The flight controller of a small spraying drone senses motion with gyroscopes and accelerometers. We need something between it and the deck that keeps rotor vibration out and holds it in place.

The controller is a 60 g case with a flat base of 46 x 70 mm and corners of 3 mm radius. The deck below is flat aluminium sheet, 1.5 mm thick, and is unbroken under the whole case. Neither has screw holes there.

The rotors turn at about 3,800 rpm in hover and have two blades, so the main shaking is near 63 and 127 Hz. At full thrust with the tank empty, loads reach 3.4 g. Nothing should show beyond the edge of the case, where dust would stick to it. The hull is closed but can get damp. We need 1,500 a year.

With no screw holes on either side, the pad has to be both spring and fastening. Foam with adhesive on both faces can do both, and a rule die cuts it without a mould.

The pad is four blocks of soft foam, each 10 x 10 mm and 10 mm high, in the corners of an outline of 42 x 66 mm, which leaves 2 mm of case overhanging on every side. The sticky edge therefore stays out of sight and out of the dust. The blocks' square corners still lie 1.6 mm inside the round corners of the case. The blocks are all alike, so the program draws one, and 1,500 controllers a year take 6,000. The die leaves each four on one liner, with their centres 32 and 56 mm apart, which keeps their spacing until they are stuck down. Strips of foam between them would make one piece of the pad, but also a stiffer one.

A single pad over the whole outline, 3 mm thick, doesn't keep the vibration out, because it is too stiff for so light a case. Its area is about 2,760 mm². Even a soft foam with a modulus of 0.05 MPa then gives 0.05 x 2,760 / 3 = 46 N/mm, on which 60 g resonates at about 140 Hz, so both 63 and 127 Hz arrive magnified.

The four blocks, of the same foam, have 400 mm² between them. They give 0.05 x 400 / 10 = 2 N/mm and about 29 Hz, which should let through some 30% of the 63 Hz and 6% of the 127 Hz. At 3.4 g the controller weighs 0.06 x 9.81 x 3.4 = 2.0 N, so they carry 5 kPa and sink about 1 mm, which is a light load for adhesive and foam. The case sits 10 mm above the deck, for which the hull has room. How much of the 63 and 127 Hz they really let through depends on the foam grade, and has to be measured on a running machine.

CAD program (build123d, mm):

```python
"""Damping pad: one of its four blocks."""

from functools import cache
from build123d import *

CONTROLLER_PAD, PAD_BLOCK = 10, 10  # height and side


def box_points(x0, x1, y0, y1):
    return [(x0, y0), (x1, y0), (x1, y1), (x0, y1)]


def centred(w, h, x=0, y=0):
    return box_points(x - w / 2, x + w / 2, y - h / 2, y + h / 2)


def slab(plane, points, depth, draft=0, r=0, both=False, mode=Mode.ADD):
    """An outline with corners of radius r, extruded from its plane; it narrows by its draft."""
    with BuildSketch(plane) as outline:
        Polygon(*points, align=None)
        if r:
            fillet(outline.vertices(), r)
    extrude(outline.sketch, abs(depth), dir=plane.z_dir * (1 if depth > 0 else -1), both=both, taper=draft, mode=mode)


@cache
def make_controller_pad():
    """One block stands under each corner of the case; a pad under all of it would be too stiff to keep the rotors' shaking out."""
    with BuildPart() as pad:
        slab(Plane.XY, centred(PAD_BLOCK, PAD_BLOCK), CONTROLLER_PAD)
    return pad.part


result = make_controller_pad()
```
